- Closes the wiring room on top of a water-cooled spindle and carries its hose and cable connections. 200 a year.
- Datum: spindle axis on the housing's top face, x toward the machine.
- Housing top: 75 x 75 mm, the two corners at -x cut by 4.5 mm. Room bore 50 mm. M4 threads at (±30, ±30).
- A 3 mm pin stands 3 mm proud at (-28, 15).
- Water arrives and leaves through 5 mm drillings at (0, ±31.5), each in a 9 mm O-ring seat in the housing; 3 bar, tested at 6.
- Two G1/8 hose fittings: thread 6 mm long, largest diameter 14.2 mm.
- Cable socket: M14 x 1 thread 8 mm long, 19 mm shell, 14 x 1.5 O-ring under it.
- An earth lead with an M3 ring lug ends inside, on a toothed washer that bites through the anodising into the metal.
- Splashes and dust outside; the room must stay dry.

The cap must join water and wiring without letting them meet. I mill it from 6061-T6 plate, 18 mm high with its spigot, and anodise it.

A 49.9 mm spigot enters the room bore. Its groove has a 47.7 mm root, which leaves 1.15 mm for a 1.5 mm cord, a squeeze of 23%. A 44 mm pocket makes space for the leads and leaves an 8 mm roof, the length of the socket's thread.

The ports stand at y = ±30 and stop 2.5 mm above the underside. A 5 mm hole at ±31.5 joins each to its drilling. At 6 bar each 9 mm seal lifts the cap with 64 × 0.6 = 38 N, little for four M4 screws.

The front, back and cut corners have 45 degree bevels. The two sides stay upright, because the fittings reach 37.1 mm from the axis and need the flat top. A blind 3.2 mm hole takes the pin, so the cap seats one way only. The earth thread is blind too, so water cannot follow it.

The model, in build123d:

```python
"""Cap."""

from build123d import *

WIDTH = 75
HALF = WIDTH / 2
FACET_TOP = 4.5
ROOM_D = 50
KEY_PLACE = (-28, 15)
KEY_PROUD = 3
KEY_HOLE = 3.2
COOLANT_D = 5
FEED_Y = 31.5
CLEARANCE = {3: 3.4, 4: 4.5, 5: 5.5}
TAP_DRILL = {3: 2.5, 4: 3.3, 5: 4.2, 6: 5}
TAP_DEPTH, DRILL_DEPTH = 9, 11
GLAND = 1.15
GROOVE_W = 2
SOCKET_SEAL_D = 17.8
CAP_H, CAP_BEVEL = 13, 9
CAP_SCREW_PITCH, CAP_SINK_D, CAP_SEAT = 60, 8, 5.5
SPIGOT_H, SPIGOT_PLAY, POCKET_D, ROOF_T = 5, 0.1, 44, 8
CAP_EARTH, CAP_EARTH_TAP, CAP_EARTH_DRILL = (8, -16), 5.6, 6.5  # M3 under the roof
FITTING_Y = 30  # inlet and outlet stand in line
PORT_D = 9.73
PORT_CORE = 8.8
PORT_TAP = 8.5
PORT_DEPTH = 10.5
SOCKET_X = 14.5
SOCKET_D = 14
UP, DOWN = (Align.CENTER, Align.CENTER, Align.MIN), (Align.CENTER, Align.CENTER, Align.MAX)
SIDES = (-1, 1)
CAP_SCREWS = [(x * CAP_SCREW_PITCH / 2, y * CAP_SCREW_PITCH / 2) for x in SIDES for y in SIDES]
CAP_OUTLINE = [(HALF, -HALF), (HALF, HALF), (FACET_TOP - HALF, HALF), (-HALF, HALF - FACET_TOP),
               (-HALF, FACET_TOP - HALF), (FACET_TOP - HALF, -HALF)]


def groove(land, root, middle, width):
    return [(land, middle - width / 2), (root, middle - width / 2), (root, middle + width / 2), (land, middle + width / 2)]


def chamfered(section):
    """A section's points, with each chamfered corner as two."""
    points = []
    for before, (d, z, *edge), after in zip(section[-1:] + section, section, section[1:] + section[:1]):
        if not edge:
            points.append((d, z))
            continue
        for near in (before, after):
            way = Vector((near[0] - d) / 2, near[1] - z).normalized() * edge[0]
            points.append((d + 2 * way.X, z + way.Y))
    return points


def turned(section):
    with BuildPart() as piece:
        with BuildSketch(Plane.XZ):
            Polygon(*[(d / 2, z) for d, z in chamfered(section)], align=None)
        revolve(axis=Axis.Z)
    return piece.part


def tapped(size, thread=TAP_DEPTH, drilled=DRILL_DEPTH):
    """Blind tapped holes at the current locations."""
    Cylinder(size / 2, thread, align=DOWN, mode=Mode.SUBTRACT)
    Cylinder(TAP_DRILL[size] / 2, drilled, align=DOWN, mode=Mode.SUBTRACT)


with BuildPart() as cap:
    with BuildSketch():
        Polygon(*CAP_OUTLINE, align=None)
    extrude(amount=CAP_H)
    for wall in [f for f in cap.faces() if abs(f.normal_at().X) > 0.5]:  # 45 degree bevels, but not on the two sides
        foot = (wall.center().X, wall.center().Y, CAP_H - CAP_BEVEL)
        split(bisect_by=Plane(foot, z_dir=wall.normal_at() + Vector(0, 0, 1)), keep=Keep.BOTTOM)
    Cylinder((ROOM_D - SPIGOT_PLAY) / 2, SPIGOT_H, align=DOWN)
    chamfer(cap.edges().sort_by(Axis.Z)[0], 0.5)
    add(turned(groove(ROOM_D, ROOM_D - 2 * GLAND, -SPIGOT_H / 2, GROOVE_W)), mode=Mode.SUBTRACT)
    with Locations((0, 0, CAP_H - ROOF_T)):
        Cylinder(POCKET_D / 2, CAP_H, align=DOWN, mode=Mode.SUBTRACT)
    with Locations(Plane((*CAP_EARTH, CAP_H - ROOF_T), z_dir=(0, 0, -1))):
        tapped(3, CAP_EARTH_TAP, CAP_EARTH_DRILL)
    with Locations(*[(*p, CAP_H) for p in CAP_SCREWS]):
        CounterBoreHole(CLEARANCE[4] / 2, CAP_SINK_D / 2, CAP_H - CAP_SEAT)
    with Locations((SOCKET_X, 0, CAP_H)):
        CounterBoreHole(SOCKET_D / 2, SOCKET_SEAL_D / 2, GLAND, ROOF_T)
    with Locations(*[(0, s * FITTING_Y, CAP_H) for s in SIDES]):
        CounterBoreHole(PORT_CORE / 2, PORT_D / 2, PORT_TAP, PORT_DEPTH)
    with Locations(*[(0, s * FEED_Y) for s in SIDES]):
        Hole(COOLANT_D / 2)
    with Locations(KEY_PLACE):
        Cylinder(KEY_HOLE / 2, KEY_PROUD + 1, align=UP, mode=Mode.SUBTRACT)

result = cap.part
```
